This is the cover over the driver board on the end of a joint motor. Zero is the motor's flat end face, outward positive; angles run clockwise from the top.

The 58 mm board's top is at 3.2 and its parts reach 6.2. It is cut away to a radius of 6 mm round each of the cover's screws, and its middle is bare to radius 5.5. Its power transistors, 16 x 10.5 mm round (0, −11), end at 4.2 and must lose their heat. Two plugs, 5.2 mm high from 0.2 up, go in from the side with the cover on: 18 wide at 0° from radius 21, and 13.5 wide at 116° from radius 24. A 16 mm brake body stands at radius 19.8, 240°, up to 7.5. In the middle turns a release wheel on an M6x0.5 stem, 4.3 long; its rim must rest at 8.0, just under the brake pin's head. The face has M2.5 threads at radius 28; 60°, 180° and 300°. Stay within 68 mm diameter. Indoors; 20 a year.

Heat makes this an aluminium part. The ceiling is at 6.8, so a 3 mm gap pad on the transistors is squeezed to 2.6 and leads their heat into the cap.

It is turned from 6061 to 64 mm diameter and 8 mm height, then hollowed on the mill to a 2 mm wall and a 1.2 mm top. That top is too thin for the wheel's thread, so a 10 mm boss hangs from it and gives the full 4.3 mm. It ends 0.5 mm above the board.

The plugs' notches are 1 mm wider than the plugs and 5.8 mm high. The brake passes through a 16.5 mm hole, open at the top, because its pin must be reached by the wheel's rim. Three 8 mm lobes in the wall carry the screws, whose heads are sunk below the top. The cap is anodised red.

CAD program (build123d, mm):

```python
"""Driver cap. Both plugs go in through its notches, with the cap on. The motor's end face lies at Z = 60."""

from math import cos, radians, sin
from build123d import *

CLEAR = {2: 2.4, 2.5: 2.9, 3: 3.4, 4: 4.5, 5: 5.5, 6: 6.6, 8: 9}


def clock(r, angle):
    """A point at radius r, so many degrees from straight up toward +X."""
    return (r * sin(radians(angle)), r * cos(radians(angle)))


def ring(r, count, first=0):
    return [clock(r, first + 360 * k / count) for k in range(count)]


DRIVE_D = 80
SHIELD_TOP = 60
BRAKE_ANGLE = 240
BRAKE_D = 16
BRAKE_AT = clock(19.8, BRAKE_ANGLE)
CAP_D, CAP_BORE, CAP_TOP, CAP_CEILING = 64, 60, 68, 66.8
CAP_SCREWS, CAP_SCREW_Z = ring(28, 3, 60), 65
WHEEL_THREAD = 6
WHEEL_STEM = 4.3
PLUG_W = 18
PHASE_PLUG_W = 13.5
PLUG_H = 5.2
PLUG_Y = 21
PHASE_PLUG_Y = 24
PHASE_ANGLE = 116
PLUG_Z = SHIELD_TOP + 0.2 + PLUG_H / 2


def bore(points, d, z0, z1, plane=Plane.XY, mode=Mode.SUBTRACT):
    """Round holes (or, added, bosses) along Z from z0 to z1."""
    with Locations(plane), Locations(*[(x, y, (z0 + z1) / 2) for x, y in points]):
        Cylinder(d / 2, abs(z1 - z0), mode=mode)


def level(z):
    return Plane.XY.offset(z)


def profile(points):
    """A half section from (diameter, z) corners, to be revolved about Z."""
    with BuildSketch(Plane.XZ) as section:
        Polygon(*[(d / 2, z) for d, z in points], align=None)
    return section.sketch


ORIGIN = [(0, 0)]


def radial_slot(angle, width, start):
    """From the radius start out through the drive's rim."""
    with BuildSketch() as slot:
        with Locations(Rot(0, 0, -angle) * Pos(0, start)):
            Rectangle(width, DRIVE_D / 2 + 4 - start, align=(Align.CENTER, Align.MIN))
    return slot.sketch


BRAKE_ROOM_D = BRAKE_D + 0.5
CAP_OUTSIDE = [(CAP_D, SHIELD_TOP), (CAP_D, CAP_TOP - 0.8), (CAP_D - 1.6, CAP_TOP)]
CAP_NOTCH_TOP, CAP_HEAD_D, CAP_LOBE_D, CAP_BOSS_D = PLUG_Z + PLUG_H / 2 + 0.4, 5.2, 8, 10


def cap_room():
    with BuildSketch() as room:
        Circle(CAP_BORE / 2)
        with Locations(*CAP_SCREWS):
            Circle(CAP_LOBE_D / 2, mode=Mode.SUBTRACT)
        fillet([v for v in room.vertices() if abs(Vector(v).length - CAP_BORE / 2) < 0.01 and abs(v.Y) > 1], 3.2)
        Circle(CAP_BOSS_D / 2, mode=Mode.SUBTRACT)
    return room.sketch


def plug_ways():
    return [radial_slot(0, PLUG_W + 1, PLUG_Y), radial_slot(PHASE_ANGLE, PHASE_PLUG_W + 1, PHASE_PLUG_Y)]


with BuildPart() as cap:
    revolve(profile([(0, SHIELD_TOP), *CAP_OUTSIDE, (0, CAP_TOP)]), Axis.Z)
    extrude(level(SHIELD_TOP) * cap_room(), CAP_CEILING - SHIELD_TOP, mode=Mode.SUBTRACT)
    bore(ORIGIN, CAP_BOSS_D + 1, SHIELD_TOP, CAP_TOP - WHEEL_STEM)
    for way in plug_ways():
        extrude(level(SHIELD_TOP) * way, CAP_NOTCH_TOP - SHIELD_TOP, mode=Mode.SUBTRACT)
    for points, d in ((CAP_SCREWS, CLEAR[2.5]), (ORIGIN, WHEEL_THREAD), ([BRAKE_AT], BRAKE_ROOM_D)):
        bore(points, d, SHIELD_TOP, CAP_TOP)
    bore(CAP_SCREWS, CAP_HEAD_D, CAP_SCREW_Z, CAP_TOP)

result = cap.part
```
